Two M3 screws that hold a valve together end in this part, each pulling 250 N, inside a PTFE block that creeps if pressed hard. It lies in a blind horizontal hole 5.9 mm in diameter; measured from the hole's floor, the screws come down square to the hole at 4.7 and 27.3, a plug closes the mouth from 32.5 outward, and the screw tips end 3.7 below the hole's axis. The assembler sees only the end at the mouth and must line the threads up from there, the screws come out at each service, acid fumes are about, and the yearly need is 4,000.

To spare the PTFE, one long bar takes both screws. At 6 mm diameter and 32 long it spreads 500 N at about 3 MPa, where a single M3 nut would press at about 15 MPa. It also gives each screw over 5 mm of thread, nearly two diameters.

The bar is 316 stainless, for the fumes, and 0.1 larger than its hole, so it stays in line when the screws are out. It is turned from bar stock, and both ends have 0.6 chamfers to enter the soft hole. A slot 1.5 wide and 1 deep in the outer end runs parallel to the threaded holes. A screwdriver sets it upright, and the drilling jig keys into the same slot. The holes are countersunk to catch the screws, 3.6 wide and at both ends. The slot looks the same with the bar upside down, so a bar countersunk on one side only could go in with its countersinks facing away from the screws. The two countersinks of a hole still leave 5.4 mm of thread between them. The bar is blackened, because stainless screws tend to gall in stainless threads.

CAD program (OpenSCAD, mm):

```openscad
// Nut bar. Takes two tie screws, and spreads their pull over the PTFE. It is pressed in with its slot upright.
// The origin is at the bar's middle, with z up: the hole's floor is at y = BAR_L / 2, and its mouth lies toward -y.

$fn = 96;

LEAD = 0.3;  // lead-in chamfers
TIE = 22.6;
SCREW_D = 3;
BAR_D = 6;
BAR_L = 32;
BAR_LEAD = 0.6;
SLOT_W = 1.5;
SLOT_DEPTH = 1;
eps = 0.01;

module chamfered_rod() {
    rotate([90, 0, 0])
        hull() {
            cylinder(d = BAR_D - 2 * BAR_LEAD, h = BAR_L, center = true);
            cylinder(d = BAR_D, h = BAR_L - 2 * BAR_LEAD, center = true);
        }
}

module slot() {
    translate([-SLOT_W / 2, -BAR_L / 2 - eps, -BAR_D / 2 - eps])
        cube([SLOT_W, SLOT_DEPTH + eps, BAR_D + 2 * eps]);
}

module screw_hole() {
    cylinder(d = SCREW_D, h = BAR_D + 2, center = true);
    for (turn = [0, 180])  // countersunk at both ends, as the bar may go in either way up
        rotate([turn, 0, 0])
            translate([0, 0, BAR_D / 2 - LEAD])
                cylinder(r1 = SCREW_D / 2, r2 = SCREW_D / 2 + LEAD + eps, h = LEAD + eps);
}

module bar() {
    difference() {
        chamfered_rod();
        slot();
        for (y = [-TIE / 2, TIE / 2])
            translate([0, y, 0])
                screw_hole();
    }
}

bar();
```
